A 0.6 kg battery pack, 57 mm wide, 140 long and 38 high, has to slide by hand into the base of a kitchen robot from the left and stay put while it drives, with its plug reached at the right end. From the base's middle and the underside of its mounting flanges (x forward, y left, z up), the pack stands from y = -40 to 100, the side walls at y = ±74 have openings 64 mm wide and 62 high, and four M3 nuts at x = ±42, y = ±88 end at z = 3.5. The same M3 x 16 countersunk screws clamp a 10 mm steel plate underneath, 276 mm long, which shuts the base from y = 4 leftward and reaches the right-hand nuts with two arms 12 mm wide; the open rest, as far as the right wall, should be kept free of floor dirt, and one tray is needed a year.

The pack needs a guide, a stop and a catch that opens without tools. Printed in PA12, all three are one piece with the floor.

The floor is 2 mm thick: with the 10 mm plate below, a 16 mm screw still passes right through its nut. An apron of 276 x 81 mm, from y = -71 to 10, covers the open underside as far as the steel plate's ends and overlaps the plate by 6 mm. One of 230 x 78 mm would stop 4 mm short of the right wall's inner face at y = -72 and 23 mm short of the plate's length at each end, and floor dirt could get in there. Beyond x = ±52 that wall ends 5 mm above the apron, so a rim 2 mm thick and 7 mm high runs along the apron's right edge there. The rim stands 7 - 5 = 2 mm up inside the wall, 1 mm away from it, and stays 1.5 mm below the wheel motors, whose undersides lie at z = 8.5.

The tunnel is 57.8 mm wide and 38.6 high inside, for an easy slide, and 61.6 mm wide outside, so it passes the 64 mm wall opening. Its end wall stops the pack, and a window of 41 x 24 mm there passes the plug, or a finger that pushes the pack out.

Two slots free a tongue in the roof, 16 mm wide, 22 long and 1.7 thick. Its barb drops 0.7 mm behind the pack. Lifting it that far strains the nylon by 3 x 1.7 x 0.7 / (2 x 22²) = 0.4 %, which it bears many times.

The model, in FreeCAD:

```python
"""Battery tray."""

import FreeCAD as App
import Part
from FreeCAD import Vector

FAR = 200  # reach of a cut that runs right through
CLEAR = {2: 2.4, 2.2: 2.5, 2.5: 2.9, 2.9: 3.3, 3: 3.4, 3.5: 4, 4: 4.5, 5: 5.5}  # clearance hole of each screw
WING_L = 104
WING_Y = 98
TRAY_SCREWS = [(x, y) for x in (42, -42) for y in (88, -88)]
TRAY_T, TRAY_APRON, BATTERY, BATTERY_Y = 2, (276, 71), (57, 140, 38), 30  # the pack's middle lies 30 left of the base's
TRAY_RIM = (2, 7)  # thickness and height; it stands up inside the right wall, below the wheel motors
TONGUE_W, TONGUE_L, TONGUE_BARB = 16, 22, 0.7  # lifted with a finger, it lets the pack out
FLOOR_Y = (4, 75)


def block(x, y, z):
    """A box between two values of each of x, y and z."""
    return Part.makeBox(abs(x[1] - x[0]), abs(y[1] - y[0]), abs(z[1] - z[0]), Vector(min(x), min(y), min(z)))


def both(size):
    return -size / 2, size / 2


def slab(x, y, z, r, axis):
    """A box with its four edges along axis rounded by r."""
    box = block(x, y, z)
    edges = [e for e in box.Edges if abs((e.Vertexes[1].Point - e.Vertexes[0].Point).dot(axis)) > 1e-6]
    return box.makeFillet(r, edges)


def make_battery_tray():
    """The battery slides into the tunnel from the left, and a tongue in the roof snaps over its end."""
    wide, long, high = BATTERY
    end, hook, roof, top = BATTERY_Y - long / 2, BATTERY_Y + long / 2 + 0.3, high + 0.6, high + 2.3
    along_y, along_z = Vector(0, 1, 0), Vector(0, 0, 1)

    tray = slab(both(WING_L), both(2 * WING_Y), (-TRAY_T, 0), 6, along_z)
    apron = slab(both(TRAY_APRON[0]), (-TRAY_APRON[1], FLOOR_Y[0] + 6), (-TRAY_T, 0), TRAY_RIM[0], along_z)  # covers the open underside beside the steel plate
    tray = tray.fuse(apron).removeSplitter()
    for side in (1, -1):  # rim, where the right wall ends above the apron
        rim = block((side * WING_L / 2, side * (TRAY_APRON[0] / 2 - TRAY_RIM[0])), (-TRAY_APRON[1], TRAY_RIM[0] - TRAY_APRON[1]), (0, TRAY_RIM[1]))
        tray = tray.fuse(rim)
    tray = tray.fuse(slab(both(wide + 4.6), (end - 2, WING_Y), (-1, top), 2, along_y)).removeSplitter()
    tray = tray.cut(slab(both(wide + 0.8), (end, end + FAR), (0, roof), 7, along_y))
    tray = tray.cut(slab(both(wide - 16), (end - 5, end), (8, high - 6), 4, along_y))  # passes the plug, and a finger that pushes the pack out
    for x in both(TONGUE_W + 1):
        tray = tray.cut(block((x - 0.5, x + 0.5), (hook - TONGUE_L, FAR), (high, FAR)))

    tongue = [(WING_Y, roof), (hook, roof), (hook, high - TONGUE_BARB), (hook + 3, roof), (hook + 5, roof), (hook + 5, top), (WING_Y, top)]
    points = [Vector(-TONGUE_W / 2, y, z) for y, z in tongue]
    profile = Part.Face(Part.makePolygon(points + points[:1]))
    tray = tray.fuse(profile.extrude(Vector(TONGUE_W, 0, 0))).removeSplitter()

    for x, y in TRAY_SCREWS:
        tray = tray.cut(Part.makeCylinder(CLEAR[3] / 2, FAR, Vector(x, y, -FAR / 2)))
    return tray.removeSplitter()


result = make_battery_tray()
Part.show(result)
```
